A rubber sleeve full of paint and air tubes climbs the back of a robot's lower arm. It is held at two places, each time between two of these pieces set face to face.

- Sleeve: 62 mm outside, soft, and not to be cut or pinched at the edges.
- Arm: flat flank with two M6 threads, 78 mm apart and 12 mm deep, one on each side of the sleeve.
- The sleeve must not creep through as the arm swings at 160°/s.
- The grip should not depend on how hard the fitter tightens.
- The sleeve must come out without removing anything else from the arm.
- Overspray and solvent.
- Four in each robot, 1,200 a year.

One shape serves as both halves, so there is a single part to make and store. It is milled from 6061-T6 and anodised black; a mould would save little on so simple a block.

Each half is 96 × 28 × 35 mm with half of a 61 mm bore in its face. The halves close metal to metal and squeeze the 62 mm sleeve by 1 mm. The bore sets the grip, not the screw's torque. A 1 mm chamfer at both ends of the bore keeps the end edges off the rubber. The bore's two long edges, where the halves meet, have a 1 mm chamfer too. If they were sharp, the 62 mm sleeve would stand 0.5 mm over each of them, and the closing halves could pinch it. The chamfers open the mouth to 63 mm, which clears the sleeve by 0.5 mm a side.

At the bore's deepest point 4.5 mm of metal remains. The screw holes lie 39 mm from the middle, with 5.2 mm between hole and bore, and 4.2 mm at the meeting face, where the long edges are chamfered. Heads sink 10 mm, so an M6 × 70 screw passes both halves and enters the arm by 70 − 60 = 10 mm.

The part in CadQuery (millimetres):

```python
"""Sleeve clamp."""

import cadquery as cq

CLEAR = {3: 3.4, 4: 4.5, 5: 5.5, 6: 6.6, 8: 9, 10: 11, 12: 13.5, 16: 17.5}  # ISO 273 medium
CBORE = {3: 6.2, 4: 8, 5: 10, 6: 11, 8: 14.5, 10: 17.5, 12: 20}
SLEEVE_D = 62
CLAMP = (96, 28, 35)
CLAMP_BORE, CLAMP_LEAD_IN = SLEEVE_D - 1, 1  # the halves squeeze the sleeve; its slack lies in the loop behind the elbow and on the floor
CLAMP_BOLTS = [(-39, 0), (39, 0)]

r, half = CLAMP_BORE / 2, CLAMP[1] / 2

body = cq.Workplane("XY").box(*CLAMP, centered=(True, True, False)).edges("|Z").fillet(3)

bore = (
    cq.Workplane("XY", origin=(0, 0, CLAMP[2]))
    .polyline([
        (0, -half),
        (r + CLAMP_LEAD_IN, -half),
        (r, CLAMP_LEAD_IN - half),
        (r, half - CLAMP_LEAD_IN),
        (r + CLAMP_LEAD_IN, half),
        (0, half),
    ])
    .close()
    .revolve(360, (0, 0, 0), (0, 1, 0))
)

# The long edges get the same lead-in, so that the closing halves don't pinch the sleeve
lead_in = (
    cq.Workplane("XZ", origin=(0, 0, CLAMP[2]))
    .polyline([
        (-r - 2 * CLAMP_LEAD_IN, CLAMP_LEAD_IN),
        (CLAMP_LEAD_IN - r, -2 * CLAMP_LEAD_IN),
        (r - CLAMP_LEAD_IN, -2 * CLAMP_LEAD_IN),
        (r + 2 * CLAMP_LEAD_IN, CLAMP_LEAD_IN),
    ])
    .close()
    .extrude(CLAMP[1], both=True)
)

result = (
    body.cut(bore)
    .cut(lead_in)
    .faces("<Z")
    .workplane(origin=(0, 0, 0))
    .pushPoints(CLAMP_BOLTS)
    .cboreHole(CLEAR[6], CBORE[6], 10)
)
```
